This is the left half of a survey drone's nose; we need 60 a year. Measure x from the centre plane, y aft from the wing's leading edge, z from the ground, in mm.

The outside is a smooth oval, domed to a tip at y -414: half width 45, z 273 to 333 at y -392; 86, 244 to 393 at -300; 116, 197 to 430 at -60. It is glued to the right half at x 0, to the centre shell (1.1 wall) at y -44, and to a 4 mm frame at y -284.

A canopy closes the top, its edge rising from z 313 at y -385 to 402 at -85, then out through the top. Its 5 mm tongue enters at y -392, z 308, leaning 30 degrees aft. A belly hatch parts at z 258, from y -330 to -66, with M3 screws at (-36, -308) and (-95, -90).

A warm circuit board lies at z 290, with M3 holes at (-44, -362) and (-44, -294). Our machine takes 380 mm.

The shape is doubly curved and 60 a year won't pay for a mould, so I sinter it in PA12 and paint it. The wall is 1.1 mm, matching the centre shell. Such a thin skin is floppy at its openings, so flanges 1.5 mm thick, reaching 7 mm in from the outside, stiffen the edges of canopy and hatch. A similar one at the front gives glue area on the centre plane.

At the rear an 8 mm lap enters the centre shell, which lines up the seam and takes the glue. With it the piece is 378 mm long and just fits the machine standing on end. The powder is brushed out afterwards, through the open side.

The board rests on two 9 mm posts on a built-in shelf. They and the hatch's two lugs take melted-in M3 inserts, since threads in nylon wear. A 50 mm hole in the shelf, half of it in this shell, lets air reach the board from below. The tongue's 5.6 mm hole is shared with the right half.

CAD program (build123d, mm):

```python
"""Left nose shell."""

import math
from bisect import bisect
from functools import cache
from itertools import accumulate
from build123d import *

SIDES = (-1, 1)
BOND = 0.1  # glue line between the lap and the centre shell
SEAM_GAP = 0.5
INSERT_LENGTH = {3: 5, 4: 6}
POD = ((-414, 45, 273, 333, 2.2, 2.2, 294), (-350, 70, 259, 372, 2.2, 2.3, 297), (-300, 86, 244, 393, 2.3, 2.3, 298), (-230, 103, 226, 411, 2.3, 2.4, 298),
       (-150, 113, 209, 423, 2.3, 2.4, 298), (-60, 116, 197, 430, 2.3, 2.4, 298), (30, 114, 199, 429, 2.3, 2.4, 299), (130, 106, 206, 416, 2.3, 2.4, 302),
       (230, 88, 227, 399, 2.3, 2.4, 310), (330, 60, 264, 381, 2.2, 2.2, 323), (420, 34, 302, 366, 2, 2, 334), (480, 20, 319, 359, 2, 2, 339))
POD_WALL, NOSE_DOME = 1.1, 22
NOSE_SEAM = -44
LAP = 8
LEDGE_WIDTH, LEDGE_T = 7, 1.5
NOSE_FLANGES = (((-440, -330.5), (200, 280)),)
SILL = ((-425, 282), (-385, 313), (-320, 342), (-220, 359), (-135, 378), (-85, 402), (-52, 438))  # the canopy's edge from the side, (y, z)
CANOPY_SCREW, CANOPY_PEG, CANOPY_WAY = (0, -73, 420), (0, -392, 308), (0, 0.5, 0.87)
PITOT_Z = 421
MAST_Y = (-252, -222)
BELLY_HATCH = (258, -330, -66, -1, ((-36, -308), (36, -308), (-95, -90), (95, -90)))
LUG_D = 11
LUG_HIGH = 7
NOSE_FRAME = (-280, 4)
BOARD = (96, 76)
BOARD_AT = (0, -328, 290)
BOARD_HOLES = (88, 68)


def block(x, y, z):
    return Solid.make_box(x[1] - x[0], y[1] - y[0], z[1] - z[0], Plane((x[0], y[0], z[0])))


def rod(d, a, b):
    a, b = Vector(a), Vector(b)
    return Solid.make_cylinder(d / 2, (b - a).length, Plane(a, z_dir=b - a))


def slab(x=(-2000, 2000), y=(-2000, 2000), z=(-1000, 1000)):
    return block(x, y, z)


def grid(size):
    return [(a * size[0] / 2, b * size[1] / 2) for a in SIDES for b in SIDES]


def oval(y, half, z0, z1, above, below, mid):
    """A section across Y, widest at height mid; above and below say how full it is (2: an ellipse)."""
    edges = []
    for high, power in ((z1 - mid, above), (z0 - mid, below)):
        turns = [k * math.pi / 400 for k in range(401)]
        rise = [math.sin(t) ** (2 / power) if 0 < k < 400 else 0 for k, t in enumerate(turns)]
        fine = [Vector(half * math.copysign(abs(math.cos(t)) ** (2 / power), math.cos(t)), y, mid + high * r) for t, r in zip(turns, rise)]
        run = [0, *accumulate((b - a).length for a, b in zip(fine, fine[1:]))]
        spots = [(bisect(run, s := run[-1] * k / 14) - 1, s) for k in range(1, 14)]
        points = [fine[0], *(fine[i] + (fine[i + 1] - fine[i]) * ((s - run[i]) / (run[i + 1] - run[i])) for i, s in spots), fine[-1]]
        ways = [Vector(0, 0, math.copysign(run[-1] / 14, way * high)) for way in (1, -1)]
        edges.append(Edge.make_spline(points, ways, parameters=list(range(15)), scale=False))
    return Wire(edges)


def faired(rows, count):
    """Rows at even steps, on curves that pass through the given ones and never overshoot them."""
    steps = [math.hypot(b[0] - a[0], max(abs(v - u) for u, v in zip(a[1:4], b[1:4]))) for a, b in zip(rows, rows[1:])]
    rates = [[(v - u) / h for u, v in zip(a, b)] for a, b, h in zip(rows, rows[1:], steps)]
    slopes = [rates[0], *([2 * p * q / (p + q) if p * q > 0 else 0 for p, q in zip(a, b)] for a, b in zip(rates, rates[1:])), rates[-1]]
    out = []
    for i in range(count):
        s, k = i * sum(steps) / (count - 1), 0
        while k < len(steps) - 1 and s > steps[k]:
            s, k = s - steps[k], k + 1
        t, h = s / steps[k], steps[k]
        out.append(tuple((1 + 2 * t) * (1 - t) ** 2 * a + t * (1 - t) ** 2 * h * p + t * t * (3 - 2 * t) * b + t * t * (t - 1) * h * q
                         for a, b, p, q in zip(rows[k], rows[k + 1], slopes[k], slopes[k + 1])))
    return out


@cache
def hull(rows, wall=0.0, nose=0, count=16):
    """A smooth body along Y through rows of oval(); with wall, the room inside it. nose: the depth of a dome that closes the front."""
    near = [(rows[max(k - 1, 0)], rows[min(k + 1, len(rows) - 1)]) for k in range(len(rows))]
    rows = [(r[0], *(r[i] + way * wall * math.hypot(1, (b[i] - a[i]) / (b[0] - a[0])) for i, way in ((1, -1), (2, 1), (3, -1))), *r[4:]) for r, (a, b) in zip(rows, near)]
    past = 1 if wall else 0
    rows[-1] = (rows[-1][0] + past, *rows[-1][1:])
    y, half, z0, z1, above, below, mid = rows[0]
    front = [(y + wall + (nose - wall) * (1 - math.sqrt(1 - f * f)) / 0.4, half * f / 0.8, mid + (z0 - mid) * f / 0.8, mid + (z1 - mid) * f / 0.8, above, below, mid)
             for f in (0.06, 0.2, 0.35, 0.5, 0.65, 0.8)] if nose else [(y - past, *rows[0][1:])]
    return Solid.make_loft([oval(*r) for r in faired(front + rows[1:], count)])


def pod(wall=0.0):
    return hull(POD, wall, NOSE_DOME, 40)


@cache
def pod_section(y, inset):
    """The room in the pod at y, less inset all round, as a face in (x, z)."""
    rim = (pod(POD_WALL) & Face.make_rect(900, 900, Plane((0, y, 300), z_dir=(0, 1, 0)))).faces()[0].outer_wire()
    points = []
    for k in range(48):
        p, t = rim @ (k / 48), rim % (k / 48)
        inward = Vector(-t.Z, t.X)
        points.append(Vector(p.X, p.Z) + inward * math.copysign(inset, inward.dot(Vector(-p.X, 310 - p.Z))))
    return Face(Wire([Edge.make_spline(points if Vector(points[1] - points[0]).cross(points[2] - points[1]).Z > 0 else points[::-1], periodic=True)]))


def above_sill(lift, top=None):
    """All that lies above the canopy's edge, raised square to itself by lift; with top, only the band from there to the edge raised by top."""
    line = Edge.make_spline([(-200, y, z) for y, z in SILL])
    shifted = lambda d: Edge.make_spline([line @ (k / 12) + Vector(1, 0, 0).cross(line % (k / 12)) * d for k in range(13)])
    low = shifted(lift)
    if top is None:
        rest = Wire.make_polygon([low @ 1, (-200, (low @ 1).Y, 500), (-200, (low @ 0).Y, 500), low @ 0], close=False).edges()
    else:
        high = shifted(top)
        rest = [Edge.make_line(low @ 1, high @ 1), high, Edge.make_line(high @ 0, low @ 0)]
    return Solid.extrude(Face(Wire([low, *rest])), (400, 0, 0))


def hatch_zone(hatch, grow=0.0, sink=0.0):
    z, front, rear, way, _ = hatch
    return slab((-200, 200), (front - grow, rear + grow), sorted((z - way * sink, z + way * 200)))


def hatch_rim(hatch):
    """The band round a hatch's parting, from which its ledge and the pod's are cut."""
    return hatch_zone(hatch, LEDGE_T, LEDGE_T) - hatch_zone(hatch, -LEDGE_T - SEAM_GAP, -LEDGE_T)


def hatch_lugs(hatch):
    z, _, _, way, screws = hatch
    return [rod(LUG_D, (x, y, z - way * LUG_HIGH), (x, y, z + way * 60)) + block(sorted((x, 3 * x)), (y - 2, y + 2), sorted((z - way * (LUG_HIGH - 1), z + way))) for x, y in screws]


def insert_hole(d, point, way):
    return rod(d + 1, Vector(point) + Vector(way) * 0.1, Vector(point) - Vector(way) * (INSERT_LENGTH[d] + 1))


def hatch_inserts(hatch):
    return [insert_hole(3, (x, y, hatch[0]), (0, 0, hatch[3])) for x, y in hatch[4]]


def flanges(stretches):
    return [block((-LEDGE_T, LEDGE_T), y, z) for y, z in stretches]


@cache
def nose_whole():
    """Nose shells, canopy and belly hatch before they are parted."""
    x, y, z = BOARD_AT
    sill = above_sill(-LEDGE_T, LEDGE_T + SEAM_GAP)
    ledges = sill.fuse(hatch_rim(BELLY_HATCH), slab((-200, 200), (NOSE_SEAM - 2, NOSE_SEAM + 2), (100, 500)), *flanges(NOSE_FLANGES)) - pod(LEDGE_WIDTH)
    shelf = slab((-100, 100), (y - BOARD[1] / 2 - 8, NOSE_FRAME[0] - NOSE_FRAME[1]), (z - 8, z - 6.5))
    with BuildPart() as room:
        add(pod(POD_WALL), clean=False)
        add(ledges, mode=Mode.SUBTRACT, clean=False)
        add(sill & slab(y=(-500, CANOPY_PEG[1] + 8)), mode=Mode.SUBTRACT, clean=False)
        add([shelf, *hatch_lugs(BELLY_HATCH), rod(13, CANOPY_SCREW, Vector(CANOPY_SCREW) + (0, 0, 30))], mode=Mode.SUBTRACT, clean=False)
        add(block((-14, 14), (MAST_Y[0] - 4, MAST_Y[1] + 30), (PITOT_Z - 19, PITOT_Z + 10)), mode=Mode.SUBTRACT, clean=False)  # pad for the airspeed sensor
    with BuildPart() as whole:
        add(pod() & slab(y=(-500, NOSE_SEAM)), clean=False)
        add(room.part, mode=Mode.SUBTRACT, clean=False)
    return whole.part


@cache
def nose_half():
    x, y, z = BOARD_AT
    with BuildPart() as shell:
        add(nose_whole(), clean=False)
        add([above_sill(0), hatch_zone(BELLY_HATCH)], mode=Mode.SUBTRACT, clean=False)
        with BuildSketch(Plane.XZ.offset(1 - NOSE_SEAM)):  # the lap that enters the centre shell
            add(pod_section(NOSE_SEAM + LAP, BOND))
            add(pod_section(NOSE_SEAM + LAP, BOND + 1.2), mode=Mode.SUBTRACT)
        extrude(amount=-LAP - 1, clean=False)
        add([rod(9, (x + a, y + b, z - 7), (x + a, y + b, z)) for a, b in grid(BOARD_HOLES)], clean=False)
        add([*(insert_hole(3, (x + a, y + b, z), (0, 0, 1)) for a, b in grid(BOARD_HOLES)), *hatch_inserts(BELLY_HATCH),
             rod(5.6, Vector(CANOPY_PEG) + Vector(CANOPY_WAY) * 9, Vector(CANOPY_PEG) - Vector(CANOPY_WAY) * 12),
             rod(50, (x, y, z - 9), (x, y, z - 5))], mode=Mode.SUBTRACT, clean=False)  # air reaches the board from below
        add(slab(x=(-200, 0)), mode=Mode.SUBTRACT, clean=False)
    return shell.part


shape = nose_half()

with BuildPart() as piece:
    add(shape.mirror(Plane.YZ), clean=False)

result = piece.part
```
